An air cylinder of 200 mm bore hangs from this pin and lifts a manipulator's arm. Its rear eye has a spherical bearing, 35 mm in bore and 43 mm wide. It sits between two 15 mm lugs that stand 46 mm apart, also bored 35 mm. One lug has two M6 threads in its outer face, 54 mm apart across the bore.

At 0.8 MPa the cylinder pushes with 25 kN, and it swings by a few degrees in each lift. The pin must not turn in the lugs or work its way out, and it must come out from one side for service. Two a year, in a shop with coolant mist.

Taken as a point load in the middle of the eye, 25 kN bends the pin with 12.5 kN x 30.5 mm = 381 N m. On a 35 mm shank that is 91 MPa, low for 42CrMo4; I choose this steel for the hard-worked surface in the eye rather than for strength.

The shank is turned to 34.96 mm, so it slides in by hand with little play. It is 80 mm long, 4 mm more than the lugs measure outside, and its 2 mm chamfer finds the second lug.

A head 68 mm in diameter and 6 mm thick takes the two M6 screws. They keep the pin from turning and from moving out, so it needs no circlip or split pin on the far side. With the screws out, it draws out by its head.

The model, in build123d:

```python
"""Lug pin."""

from functools import cache
from build123d import *

SLIP = 0.04  # f7 pin in an H7 hole
PITCH = {4: 0.7, 5: 0.8, 6: 1, 8: 1.25, 10: 1.5, 12: 1.75, 16: 2, 24: 3}
CLEAR = {4: 4.5, 5: 5.5, 6: 6.6, 8: 9, 10: 11, 12: 13.5, 16: 18, 24: 26}
EYE_BEARING = (35, 62, 36)
LUG_T = 15
LUG_GAP = 46
PIN_HEAD_D, PIN_HEAD_T, KEEPER_PCD = 68, 6, 54  # two screws hold a pin's head to its plate
EYE_D = EYE_BEARING[0]
DOWN = Rot(180, 0, 0)
LUG_SPAN = LUG_GAP + 2 * LUG_T
UNDER = (Align.CENTER, Align.CENTER, Align.MAX)


def pair(dx=0, dy=0):
    return [Pos(-dx / 2, -dy / 2), Pos(dx / 2, dy / 2)]


def outline(points, plane=Plane.XY):
    """A closed outline through (x, y) or (x, y, corner radius)."""
    if sum(a[0] * b[1] - a[1] * b[0] for a, b in zip(points, points[1:] + points[:1])) < 0:
        points = points[::-1]
    with BuildSketch(plane) as sketch:
        Polygon(*[p[:2] for p in points], align=None)
        for x, y, r in (p for p in points if len(p) == 3):
            fillet(sketch.vertices().sort_by_distance((x, y, 0))[0], r)
    return sketch.sketch


def half_section(points):
    """The half section of a round piece, through (diameter, z) or (diameter, z, chamfer)."""
    path = []
    for k, (d, z, *cut) in enumerate(points):
        here = Vector(d / 2, z)
        beside = [Vector(p[0] / 2, p[1]) for p in (points[k - 1], points[(k + 1) % len(points)])]
        path += [here + (p - here).normalized() * cut[0] for p in beside] if cut else [here]
    return outline([(p.X, p.Y) for p in path], Plane.XZ)


def sink(d, depth):
    """A blind hole, down from the current places."""
    Cylinder(d / 2, depth, align=UNDER, mode=Mode.SUBTRACT)


def tap(d, depth, drilled=None):
    """A blind metric thread, down from the current places; the tap drill goes three pitches further."""
    sink(d, depth)
    sink(round(d - PITCH[d], 1), drilled or depth + 3 * PITCH[d])


def headed_pin(shank, tapped):
    """A pin whose head stands on z = 0; shank is its half section from the tip to the head."""
    with BuildPart() as pin:
        revolve(half_section([(0, shank[0][1]), *shank, (PIN_HEAD_D, 0), (PIN_HEAD_D, PIN_HEAD_T, 1), (0, PIN_HEAD_T)]), Axis.Z)
        with Locations(pair(KEEPER_PCD)):
            Hole(CLEAR[6] / 2)
        if tapped:
            with Locations(Pos(0, 0, shank[0][1]) * DOWN):
                tap(10, 24)
    return pin.part


def eye_pin(span):
    return headed_pin([(EYE_D - SLIP, -span - 4, 2), (EYE_D - SLIP, 0)], False)


@cache
def make_lug_pin():
    return eye_pin(LUG_SPAN)


result = make_lug_pin()
```
